- Keeps the inner rings of two matched angular-contact bearings apart on a rotating hub.
- Datum: hub axis and the upper face of the lower bearing.
- Hub journal: Ø60 js6.
- Bearings: 60 × 95 × 18 mm; the inner rings' faces reach out to about Ø71 mm.
- Distance between the bearings: 24 mm nominal.
- An outer spacer of bore 87 mm stands round it and does not turn. Both must have the same length within 0.005 mm, or the bearings lose their set preload.
- A lock nut presses the whole stack together.
- Up to 200 rpm; sealed space, 0 to 45 °C.
- 200 pieces a year, each paired with its outer spacer.

Only the length is critical, so the piece is a plain ring turned from C45 tube. It is then ground to 24 mm on one chuck together with its outer partner. Whatever the grinder's error, both get the same length, and neither needs an absolute size that close.

The bore is 60.2 mm. It slides over the journal without locating on it, so it cannot pull the rings out of line. The outside is 68 mm. That keeps the end faces within the inner rings and clear of the seals, and leaves 9.5 mm to the standing spacer.

The wall is 3.9 mm. Chamfers of 0.3 mm keep burrs off the bearing faces.

CAD program (CadQuery, mm):

```python
"""Inner spacer."""

import cadquery as cq

HUB_SPACER_L = 24
HUB_BEARING = (60, 95, 18)

INNER_SPACER = (HUB_BEARING[0] + 0.2, 68)

bore, outside = INNER_SPACER
edge = 0.3

result = (
    cq.Workplane("XY")
    .circle(outside / 2)
    .circle(bore / 2)
    .extrude(HUB_SPACER_L)
    .edges("%CIRCLE")
    .chamfer(edge)
)
```
